The cap joins a drone motor's shaft, magnet ring and propeller. It spins at up to 34,000 rpm and passes on 0.1 N·m. All heights are in mm from the motor's mounting face.

What it meets:
- Shaft: a 5.53 diameter seat from 14.2 to 17.4, above a collar 7 across whose top is at 14.2.
- Steel ring: bore 25.5, outside 27.9, from 6.3 to 14.5.
- Fourteen magnets inside the ring, each 21° wide and 1.5 thick, with tops at 12.7. They must be evenly spaced.
- Propeller hub: 13 across, sits at height 18.

What it must miss:
- the coils, which reach height 14.0 within 10.1 of the axis;
- the stator core, radius 11, up to 12.2;
- the fixed bearing tube, 10 across, up to 13.

The coils beneath need cooling air. Yearly need: 2,000.

At this speed runout matters most, so the bore, spigot and propeller face are turned on one axis. Vents and teeth are milled afterwards. 7075-T6 keeps it light and strong; it is anodised.

The hub is 9 mm across with a 5.5 mm bore, a 0.03 mm press on the shaft, and rests on the collar. A spigot 3 mm long and 25.56 mm across presses into the ring by 0.06 mm. Its inside is 23.2 mm, which clears the stator by 0.6 mm.

Fourteen notches of 21.4° in the spigot's end leave teeth that space the magnets to within 0.4°. The notches run inward past the spigot's wall, so the cutter's corner radius falls in open space.

The web over the coils is 1.2 mm thick, with 2.8 mm of air below it. Nine vents of 29° start 10.2 mm from the axis, outside the propeller's seat. The spokes between them are 2 mm wide at the root, and the torque puts about 1 N on each.

CAD program (CadQuery, mm):

```python
"""Bell cap."""

import math
import cadquery as cq

MOTOR_D = 27.9
BELL_TOP = 18
MILL_R = 1.1
POLES = 14
MAGNET_ARC = 21
RING_TOP = 14.5
RING_WALL = 1.2  # carries the flux from magnet to magnet
RING_PRESS, SPIGOT_H, CAP_BORE, CAP_T, CAP_HUB_D, CAP_HUB_Z = 0.06, 3, 23.2, 1.2, 9, 14.2
COMB_H, COMB_PLAY, COMB_R = 1.2, 0.4, 10  # teeth on the spigot's end space the magnets, with that many degrees of play
CAP_BEVEL_W, CAP_BEVEL_H = 2.4, 1.5
VENTS, VENT_ANGLE, VENT_R, VENT_Z = 9, 29, 10.2, 14.4
SEAT_D = 5.5
LEAD_IN = 0.3
RING_BORE = MOTOR_D - 2 * RING_WALL


def polar(radius, angle):
    return radius * math.cos(math.radians(angle)), radius * math.sin(math.radians(angle))


def notch(inner, angle, z, height):
    """A sector that is milled in from a motor's rim, about +x."""
    return (
        cq.Workplane("XY", origin=(0, 0, z))
        .moveTo(*polar(inner, -angle / 2))
        .threePointArc((inner, 0), polar(inner, angle / 2))
        .lineTo(*polar(MOTOR_D, angle / 2))
        .lineTo(*polar(MOTOR_D, -angle / 2))
        .close()
        .extrude(height)
        .edges("|Z").edges("<X").fillet(MILL_R)
    )


r, spigot, foot = MOTOR_D / 2, (RING_BORE + RING_PRESS) / 2, RING_TOP - SPIGOT_H

# the half section (radius, height), turned about the motor's axis
cap = (
    cq.Workplane("XZ")
    .polyline([
        (SEAT_D / 2, CAP_HUB_Z + LEAD_IN),
        (SEAT_D / 2 + LEAD_IN, CAP_HUB_Z),
        (CAP_HUB_D / 2, CAP_HUB_Z),
        (CAP_HUB_D / 2, BELL_TOP - CAP_T),
        (CAP_BORE / 2, BELL_TOP - CAP_T),
        (CAP_BORE / 2, foot),
        (spigot - LEAD_IN / 2, foot),
        (spigot, foot + LEAD_IN),
        (spigot, RING_TOP),
        (r, RING_TOP),
        (r, BELL_TOP - CAP_BEVEL_H),
        (r - CAP_BEVEL_W, BELL_TOP),
        (SEAT_D / 2, BELL_TOP),
    ])
    .close()
    .revolve(360, (0, 0, 0), (0, 1, 0))
)

vent = notch(VENT_R, VENT_ANGLE, VENT_Z, BELL_TOP - VENT_Z)
for i in range(VENTS):
    cap = cap.cut(vent.rotate((0, 0, 0), (0, 0, 1), i * 360 / VENTS))

gap = notch(COMB_R, MAGNET_ARC + COMB_PLAY, foot, COMB_H)
for i in range(POLES):
    cap = cap.cut(gap.rotate((0, 0, 0), (0, 0, 1), i * 360 / POLES))

result = cap
```
